This wall carries one end of a strip straightener's rolls, 120 a year, indoors; sizes run from its lower entry corner, u along the strip, w up, depth from the inner face. Six lower rolls lie at w 77, u 55 to 465 by 82: the end two in 47 x 30 bearings from depth 0.5, the rest in 72 x 28 from depth 1, each pressed down with up to 9 kN, while a 291.4 wide roll block (centre u 260, down to w 118) and 65.9 wide boxes (u 55, 465, stopping at w 120.3) slide above. Gear studs, M16, seat at depth 40 midway between rolls, w 31.2; mirrored about u 260 come M12 tie screws (15 and 64, 17.5), an 8 dowel (40, 13), M10 top screws (u 11, 101, w 216), M8 cover posts (38, 24), (102, 122) and M8 end-face bracket screws (depth 28, w 62, 142).

All the rolls must lie parallel, so bores, windows and screw holes are milled in one S355 plate, 520 x 216 x 40 mm.

Each bearing bore enters from the inner face and stops short of the outer one. The lip left there, 9.5 mm thick at the end rolls and 10.8 at the others, shuts the bearing in without a separate cap.

Neighbouring 72 mm bores leave webs of 10 mm. Only 4 mm remain between these bores and the middle window above, which is acceptable because the strip presses the lower rolls down, away from it.

The windows are open at the top, so block and boxes drop in from above. The floor of the two narrow ones is the boxes' lower stop. Beside the windows stand posts 22 and 26 mm wide, which take the top screws.

The tie screws' heads are sunk 13 mm, because gears run just outside.

The model, in OpenSCAD:

```openscad
// Rear frame. x is u and z is w; y = 0 is the middle of the plate's thickness, and its inner face is y = -20.
// FRAME_IN and the sizes named _Y count from the strip's middle.

$fn = 96;
EPS = 0.01;

TIGHT = 0.02;  // the 47 mm bearings are pressed in with half of this
SLIP = 0.02;  // play of the dowels; the 72 mm bearings have half of it
DOWEL_D = 8;
DOWEL_WAY = DOWEL_D + SLIP;
STRIP_T = 0.8;
HEAD_L = 520;
MID_U = HEAD_L / 2;
FRAME_IN = 295;
FRAME_T = 40;
FRAME_H = 216;
FRAME_Y = FRAME_IN + FRAME_T / 2;
ROLL_D = 76;
ROLL_PITCH = 82;
// NA6906 C3 on the pinch rolls
NEEDLE_D = 47;
NEEDLE_B = 30;
NEEDLE_Y = FRAME_IN + 0.5;
NEEDLE_LIP = 40;
NEEDLE_SEAT = NEEDLE_D - TIGHT / 2;
LOWER_BEARING = [35, 72, 28, 42, 64];
SPHERICAL_Y = FRAME_IN + 1;
END_FLOAT = 0.2;
LOWER_W = 77;
UPPER_W = LOWER_W + ROLL_D + STRIP_T;
LOWER_U = [for (k = [0:5]) MID_U + (k - 2.5) * ROLL_PITCH];
PINCH_U = LOWER_U[0];
BOX_SIDE = 66;
PINCH_DROP = 0.5;
PINCH_FLOOR = UPPER_W - BOX_SIDE / 2 - PINCH_DROP;
WINDOW_HALF = 146;
WINDOW_FLOOR = 117;
WINDOW_R = 9;
TIE_H = 35;
TIE_SCREWS = [15, 64];
FRAME_DOWEL = [40, 13];
TOP_SCREWS_U = [11, 101, HEAD_L - 101, HEAD_L - 11];
MODULE = 3;
ROLL_TEETH = 24;
IDLER_TEETH = 17;
IDLER_W = LOWER_W - sqrt(pow(MODULE * (ROLL_TEETH + IDLER_TEETH) / 2, 2) - pow(ROLL_PITCH / 2, 2));
IDLER_U = [for (k = [0:4]) LOWER_U[k] + ROLL_PITCH / 2];
BRACKET_BOLTS = [62, 142];
BRACKET_BOLT_Y = FRAME_IN + 28;
POST_CORE = 6.8;
REAR_POSTS = [[38, 24], [102, 122], [HEAD_L - 102, 122], [HEAD_L - 38, 24]];

// Rotations that point a drill along each way
RIGHT = [0, 90, 0];
LEFT = [0, -90, 0];
BACK = [-90, 0, 0];
INWARD = [90, 0, 0];
DOWN = [180, 0, 0];

OUTER = FRAME_T / 2;
THROUGH = FRAME_T + EPS;

module drill(d, places, way, depth) {
    for (p = places)
        translate(p) rotate(way)
            translate([0, 0, -EPS]) cylinder(d = d, h = depth + EPS);
}

module window(x, y, width, height, radius) {
    translate([x, y])
        offset(r = radius) offset(delta = -radius)
            square([width, height], center = true);
}

// H7: the outer ring slips in.
function spherical_seat(bearing) =
    [bearing[1] + SLIP / 2, SPHERICAL_Y + bearing[2] + END_FLOAT - FRAME_IN, bearing[4]];

PINCH_SEAT = [NEEDLE_SEAT, NEEDLE_Y + NEEDLE_B - FRAME_IN, NEEDLE_LIP];
LOWER_SEAT = spherical_seat(LOWER_BEARING);

// Bores from the inner face of a wall about y = 0. A lip at the outer face and the roll's shoulder shut each bearing in.
module bearing_seats(seat, us) {
    mouths = [for (u = us) [u, -FRAME_T / 2, LOWER_W]];
    drill(seat[0], mouths, BACK, seat[1]);
    drill(seat[2], mouths, BACK, THROUGH);
}

// Through holes that sink the heads of M12 cap screws.
module counterbores(places, way) {
    drill(13.5, places, way, THROUGH);
    drill(20, places, way, 12 + 1);
}

module profile() {
    difference() {
        square([HEAD_L, FRAME_H]);
        window(MID_U, FRAME_H, 2 * WINDOW_HALF, 2 * (FRAME_H - WINDOW_FLOOR), WINDOW_R);
        for (u = [PINCH_U, HEAD_L - PINCH_U])
            window(u, FRAME_H, BOX_SIDE, 2 * (FRAME_H - PINCH_FLOOR), WINDOW_R);
    }
}

module frame() {
    posts = [for (p = REAR_POSTS) [p[0], OUTER, p[1]]];
    bolt_y = BRACKET_BOLT_Y - FRAME_Y;

    difference() {
        rotate([90, 0, 0])
            linear_extrude(height = FRAME_T, center = true) profile();

        bearing_seats(PINCH_SEAT, [LOWER_U[0], LOWER_U[5]]);
        bearing_seats(LOWER_SEAT, [for (k = [1:4]) LOWER_U[k]]);
        counterbores([for (t = TIE_SCREWS, u = [t, HEAD_L - t]) [u, OUTER, TIE_H / 2]], INWARD);
        drill(DOWEL_WAY, [for (u = [FRAME_DOWEL[0], HEAD_L - FRAME_DOWEL[0]]) [u, OUTER, FRAME_DOWEL[1]]],
              INWARD, THROUGH);
        drill(10, [for (u = TOP_SCREWS_U) [u, 0, FRAME_H]], DOWN, 26);
        drill(8, posts, INWARD, 16);
        drill(POST_CORE, posts, INWARD, THROUGH);
        drill(8, [for (w = BRACKET_BOLTS) [0, bolt_y, w]], RIGHT, 15);
        drill(8, [for (w = BRACKET_BOLTS) [HEAD_L, bolt_y, w]], LEFT, 15);
        drill(16, [for (u = IDLER_U) [u, OUTER, IDLER_W]], INWARD, THROUGH);
    }
}

frame();
```
